A vacuum gripper hangs from a central post. This piece joins the post to two slotted rails that carry the suction bars. Positions are from the post's axis, x along the rails.

- Post above: 63 mm flange with four M6 threads on a 50 mm circle, on the diagonals.
- Rails below: 25 mm wide and 180 mm long, at y = 60 and -60 mm, with slots that take M5 nuts anywhere along the top.
- The rails hold cap screws with 8.5 mm heads at x = ±31 and ±67 mm. These must go in from above after everything else is fitted.
- A clip for a 16 mm bundle of tubes, centred at x = 0, y = 60 mm on top; its M5 screw is 17 mm to the -x side.
- Hanging load 24 kg, shared by both rails.
- Make 500 a year.

Everything here meets on two parallel faces, so a flat plate does the job: 6061, 8 mm thick, laser-cut and then drilled. The cut needs no tooling, and the material is light at the end of the arm.

The plate is 145 mm long, which brings its ends level with the rails' outer sides. It is 104 mm wide. That leaves the rail screws at ±67 mm in the open, and those at ±31 mm get 10 mm holes for their heads to pass. The plate's own M5 screws sit at ±44 mm, clear of both.

Each rail carries 12 kg, or 118 N. The load pulls the plate away from the post's flange, so the plate bends from its M6 screws, 42.3 mm inside the rail's middle. That is 5.0 N m on a section, less two 6.6 mm holes, of 90.8 x 8² / 6 = 969 mm³, about 5 MPa, so a hard stop does no harm. The 8 mm is there for stiffness and for the clip's M5 thread, which is tapped straight into the plate.

The model, in FreeCAD:

```python
"""Cross plate."""

import math

import FreeCAD as App
import Part
from FreeCAD import Vector

CLEARANCE = {3: 3.4, 4: 4.5, 5: 5.5, 6: 6.6, 8: 9, 10: 11}
CLIP = 16
CLIP_EAR = 9
ISO_CIRCLE = 50
PLATE, PLATE_SCREW_X = (104, 145, 8), 44
PLATE_CLIP_Y = 60  # holds the tubes behind the post
RAIL_Y = 60
BAR_X = 49
BAR_SLOT_X = 18


def polar(radius, angle):
    return radius * math.cos(math.radians(angle)), radius * math.sin(math.radians(angle))


def circle_of(diameter, count, start=0.0):
    return [polar(diameter / 2, start + 360 * k / count) for k in range(count)]


def hole_body(at, d):
    x, y = at
    return Part.makeCylinder(d / 2, PLATE[2] + 2, Vector(x, y, -1))


PLATE_SCREWS = [(x * PLATE_SCREW_X, y * RAIL_Y) for y in (-1, 1) for x in (-1, 1)]
PLATE_CLIP_SCREW = (-CLIP / 2 - CLIP_EAR, PLATE_CLIP_Y)
PLATE_HOLES = [hole_body(at, CLEARANCE[6]) for at in circle_of(ISO_CIRCLE, 4, 45)] + [
    hole_body(at, CLEARANCE[5]) for at in PLATE_SCREWS] + [
    hole_body(PLATE_CLIP_SCREW, 5)]  # M5 thread, at its major diameter

# the bars' inner screws go in through these
BAR_HOLES = [hole_body((x * (BAR_X - BAR_SLOT_X), y * RAIL_Y), 10) for y in (-1, 1) for x in (-1, 1)]

plate = Part.makeBox(*PLATE, Vector(-PLATE[0] / 2, -PLATE[1] / 2, 0))
corners = [e for e in plate.Edges if e.BoundBox.ZLength > PLATE[2] / 2]
plate = plate.makeFillet(6, corners)
plate = plate.cut(BAR_HOLES + PLATE_HOLES)

result = plate
Part.show(result)
```
